- Parts a cabinet into liquids (front) and electrics (rear) and carries both.
- Datum, mm: x from the middle, z from the bench; front face at y = 140.
- Side panels at x = ±256: M4 at y = 154, z = 260, 460, 660.
- Two rotary valves at (±75, 480): motor Ø53 passes through; four M4 on Ø66, at 45°.
- Valve blocks: M3 at (+41, −4.3) and (+57.8, +4.3) from (0, 370), (140, 370), (155, 290), (−140, 370).
- Regulators, M20: (−195, 370), (−195, 450).
- M3 pairs, level: ±13 about (−90, 290); ±8 about (−27, 322), (108, 335), (130, 262); ±39 about (155, 608); ±25 about (175, 480). Diagonal: (±8, ±8) about (−160, 285).
- Circuit board, M3: x = −220, −110, 0; z = 558, 658.
- Sixteen cable passages beside the devices.
- Drip tray's rim below: z = 222.5, its inner edge at y = 141.9 and, on the left, at x = −242.4.
- 70 N; DMF splashes; earthed. 300 a year.

Everything here hangs on one plane, so a laser-cut sheet sets all the positions in one operation. I take 2 mm 5052, anodised against splashes.

- Two 24 mm flanges fold back along the sides and take clinch nuts for the side panels' screws. They also stiffen the edges that carry the 70 N.
- The lower edge is at z = 224, 1.5 mm above the tray's rim, and the front face lies 1.9 mm inside it. Liquid running down the front should drip into the tray; with so little room, that is to be tested. At the left end a square corner would run on to x = −252, about 10 mm past the tray, and drip beside it. So that lower corner is cut off at 45°, 16 mm each way, up to the flange's foot: the slant leads the liquid in to x = −236, 6.4 mm inside the tray's edge. The same test must show that none drops off on the way.
- The rotary valves get 55 mm holes. A 53 mm motor passes with 1 mm all round, so a valve can be built and tested complete before it is mounted.
- Valve blocks screw into clinched M3 nuts from the front, so nobody has to hold nuts behind the plate.
- Sixteen 14 mm holes take rubber grommets for the cables.
- The anodised skin insulates, so a 4 mm hole at (−220, 310) takes an earth stud. The hole, and a 12 mm circle round it on the rear face, must be masked in the anodising bath, so that the stud and its toothed washer meet bare metal.

The part in build123d (millimetres):

```python
"""Valve plate."""

import math
from functools import cache
from build123d import *

BACK = (0, 1, 0)
BOTH = (-1, 1)
SHEET = 2
BEND_R = 2
BEND = SHEET + BEND_R
CLEAR = {3: 3.4, 4: 4.5, 5: 5.5, 8: 8.3, 12: 12.3, 20: 20.3}
CLINCH_HOLE = {3: 4.2, 4: 5.4}
STANDOFF_HOLE = {3: 4.2, 4: 7.1}
GROMMET_HOLE = 14
HALF = 258
INNER = HALF - SHEET
FLANGE, FLANGE_HOLE = 24, 14
PLATE_EARTH = (-220, 310)
PLATE_Y, PLATE_FOOT, PLATE_TOP, PLATE_FLANGE_FOOT, PLATE_BOLT_ZS = 140, 224, 680, 240, (260, 460, 660)
DRIP_CUT = PLATE_FLANGE_FOOT - PLATE_FOOT  # the left end reaches past the tray
SELECTOR_XS, SELECTOR_Z, SELECTOR_HOLE = (-75, 75), 480, 55
MANIFOLD_AT = {"feed": (0, 370), "delivery": (140, 370), "drain": (155, 290), "gas": (-140, 370)}
VALVE_XS = (16, 32.8, 49.5, 66, 83.1)
VALVE_BOLTS = ((41, -4.3), (57.8, 4.3))
VENT_AT = (-90, 290)
VENT_BOLT = 13
REGULATOR_AT = ((-195, 370), (-195, 450))
CROSS_AT = (-160, 285)
CROSS_BOLTS = ((-8, -8), (8, 8))
SENSOR_AT = ((-27, 322), (108, 335), (130, 262))
SENSOR_BOLT = 8
SUPPLY_AT = (155, 608)
SUPPLY_BOLT = 39
TRANSMITTER_AT = (175, 480)
TRANSMITTER_BOLT = 25
CONTROLLER_AT = (-110, 608)
CONTROLLER_BOLTS = [(x, s * 50) for x in (-110, 0, 110) for s in BOTH]
GROMMET_AT = {
    **{name: (x + VALVE_XS[4], z + 36) for name, (x, z) in MANIFOLD_AT.items() if name != "drain"}, "drain": (238, 326), "vent": (-90, 332),
    "liquid 1": (-55, 322), "liquid 2": (80, 335), "liquid 3": (102, 262), "pressure": (-160, 410), "vessel pressure": (-160, 340), "tray": (-200, 246),
    "encoder 1": (-75, 544), "encoder 2": (75, 544), "lights": (0, 520), "shelves": (-225, 510), "panel": (60, 420)}
SELECTOR_BOLT_CIRCLE = 66


def polar(radius, angle):
    return radius * math.cos(math.radians(angle)), radius * math.sin(math.radians(angle))


def circle_of(diameter, count, start=0):
    return [polar(diameter / 2, start + k * 360 / count) for k in range(count)]


def fold(plane, line, radii=(), thickness=SHEET):
    """The section of bent sheet: line is one face of it, with sharp corners, and the sheet lies to its left."""
    near = [Vector(p) for p in line]
    lefts = [(b - a).normalized().rotate(Axis.Z, 90) for a, b in zip(near, near[1:])]
    far = [p + thickness * (m + n) / (1 + m.dot(n)) for p, m, n in zip(near, lefts[:1] + lefts, lefts + lefts[-1:])]
    with BuildSketch(plane) as section:
        Polygon(*near, *far[::-1], align=None)
        for k, radius in enumerate(radii or [BEND_R] * (len(near) - 2), 1):
            inside, outside = (far[k], near[k]) if lefts[k - 1].cross(lefts[k]).Z > 0 else (near[k], far[k])
            fillet(section.vertices().sort_by_distance(inside)[0], radius)
            fillet(section.vertices().sort_by_distance(outside)[0], radius + thickness)
    return section.sketch


def flange(start, end, out, up, leg):
    """A square flange whose outer corner runs from start to end, on a plate that ends one bend short of it, toward out."""
    with BuildPart() as piece:
        section = fold(Plane(start, x_dir=out, z_dir=Vector(out).cross(Vector(up))), [(-BEND - 1, 0), (0, 0), (0, leg)])
        extrude(section, amount=math.dist(start, end), dir=Vector(end) - Vector(start))
    return piece.part


def holes(plane, points, diameter, depth=SHEET):
    """Round holes that go down from plane."""
    with BuildPart() as tool:
        with BuildSketch(plane):
            with Locations(*points):
                Circle(diameter / 2)
        extrude(amount=-depth)
    return tool.part


def facing_front(y):
    """Sketches on it read (x, z)."""
    return Plane.XZ.offset(-y)


def facing_right(x):
    """Sketches on it read (y, z)."""
    return Plane.YZ.offset(x)


PLATE_BOLTS = [(PLATE_Y + FLANGE_HOLE, z) for z in PLATE_BOLT_ZS]
SELECTOR_BOLTS = circle_of(SELECTOR_BOLT_CIRCLE, 4, 45)


def around(centre, points):
    return [(centre[0] + x, centre[1] + y) for x, y in points]


def pair(half):
    return [(-half, 0), (half, 0)]


def controller_point(x, y):
    """A point of the controller as (x, z); the board faces the rear."""
    return CONTROLLER_AT[0] - x, CONTROLLER_AT[1] + y


MANIFOLD_BOLTS = [p for at in MANIFOLD_AT.values() for p in around(at, VALVE_BOLTS)]
REAR_FIXED = [*around(VENT_AT, pair(VENT_BOLT)), *around(CROSS_AT, CROSS_BOLTS), *[p for at in SENSOR_AT for p in around(at, pair(SENSOR_BOLT))]]
SUPPLY_BOLTS, TRANSMITTER_BOLTS = around(SUPPLY_AT, pair(SUPPLY_BOLT)), around(TRANSMITTER_AT, pair(TRANSMITTER_BOLT))


@cache
def make_valve_plate():
    """Its lower edge drips into the tray, and at the left end a slanting cut leads the liquid in; its earth stud is clinched into bare metal."""
    selectors = [(x, SELECTOR_Z) for x in SELECTOR_XS]
    with BuildPart() as plate:
        with BuildSketch(facing_front(PLATE_Y + SHEET)):
            with Locations((0, PLATE_FOOT)):
                Rectangle(2 * (INNER - BEND), PLATE_TOP - PLATE_FOOT, align=(Align.CENTER, Align.MIN))
            with Locations((BEND - INNER, PLATE_FOOT)):
                Polygon((0, 0), (DRIP_CUT, 0), (0, DRIP_CUT), align=None, mode=Mode.SUBTRACT)
            for points, d in [(selectors, SELECTOR_HOLE), ([p for at in selectors for p in around(at, SELECTOR_BOLTS)], CLEAR[4]), (MANIFOLD_BOLTS, CLINCH_HOLE[3]),
                              (REAR_FIXED + SUPPLY_BOLTS + TRANSMITTER_BOLTS, CLEAR[3]), (REGULATOR_AT, CLEAR[20]), ([controller_point(*p) for p in CONTROLLER_BOLTS], STANDOFF_HOLE[3]),
                              (GROMMET_AT.values(), GROMMET_HOLE), ([PLATE_EARTH], 4)]:
                with Locations(*points):
                    Circle(d / 2, mode=Mode.SUBTRACT)
        extrude(amount=SHEET)
        for s in BOTH:
            add(flange((s * INNER, PLATE_Y, PLATE_FLANGE_FOOT), (s * INNER, PLATE_Y, PLATE_TOP), (s, 0, 0), BACK, FLANGE))
        add(holes(facing_right(INNER), PLATE_BOLTS, CLINCH_HOLE[4], 2 * INNER), mode=Mode.SUBTRACT)
    return plate.part


result = make_valve_plate()
```
